At its outer end a crawler's drive wheel runs on a 25 × 37 × 7 mm ball bearing, and this fixed stub carries the bearing from the outer track plate. Measured inward from the plate's inner face, the bearing lies from 3.5 to 10.5 mm. The plate is 3 mm thick and has four 3.4 mm holes on a 15 mm circle. An 8 mm motor shaft, turning on the same axis, ends 9.5 mm from the plate, and its coupling ends at 11.5 mm. Expect a radial load of 100 N and wet soil outside. Two go into each of 50 robots a year.

This is a short stub with one accurate diameter, turned from 6061 aluminium bar. Seat, shoulder and recess are cut in one clamping. After parting off, the stub is turned round and its base faced flat to 3.5 mm, as a pip left in the middle would hold it off the plate.

The base is 28 mm in diameter and 3.5 mm thick. It sets the bearing's distance from the plate and, being only 3 mm larger than the bearing's bore, touches just the inner ring. The seat is 24.99 mm, so the ring slides on by hand and no assembly force goes through the balls.

Four M3 threads run through the full 10.5 mm and take screws from outside. The plate's holes give them 0.2 mm of play each way; the bearing centres the stub before they are tightened, so no separate pilot is needed. The motor shaft would touch a flat end, so a recess 10 mm wide and 2 mm deep leaves it 1 mm of air.

The model, in CadQuery:

```python
"""Wheel support."""

import cadquery as cq

B6805 = (25, 37, 7)  # bore, outside, width
SHAFT_PLAY = 0.01
SHAFT_6805 = B6805[0] - SHAFT_PLAY
EDGE = 0.5  # lead-in chamfers
TRACK_Y = 108
BELT_W = 43
WHEEL_W = 30
OUTER_T = 3
OUTER_Y = TRACK_Y + BELT_W / 2 - OUTER_T
WHEEL_Y = TRACK_Y - WHEEL_W / 2
SUPPORT_PCD, SUPPORT_D, SUPPORT_RECESS = 15, 28, (10, 2)

SUPPORT_L = OUTER_Y - (WHEEL_Y + WHEEL_W - B6805[2])

support = (
    cq.Workplane("XY")
    .circle(SUPPORT_D / 2)
    .extrude(SUPPORT_L - B6805[2])
    .faces("<Z").edges().chamfer(EDGE)
    .faces(">Z").workplane()
    .circle(SHAFT_6805 / 2)
    .extrude(B6805[2])
    .faces(">Z").edges().chamfer(EDGE)
    .faces(">Z").workplane()
    .hole(SUPPORT_RECESS[0], SUPPORT_RECESS[1])
    .faces(">Z").workplane()
    .polarArray(SUPPORT_PCD / 2, 45, 360, 4)
    .hole(3)
)

result = support
```
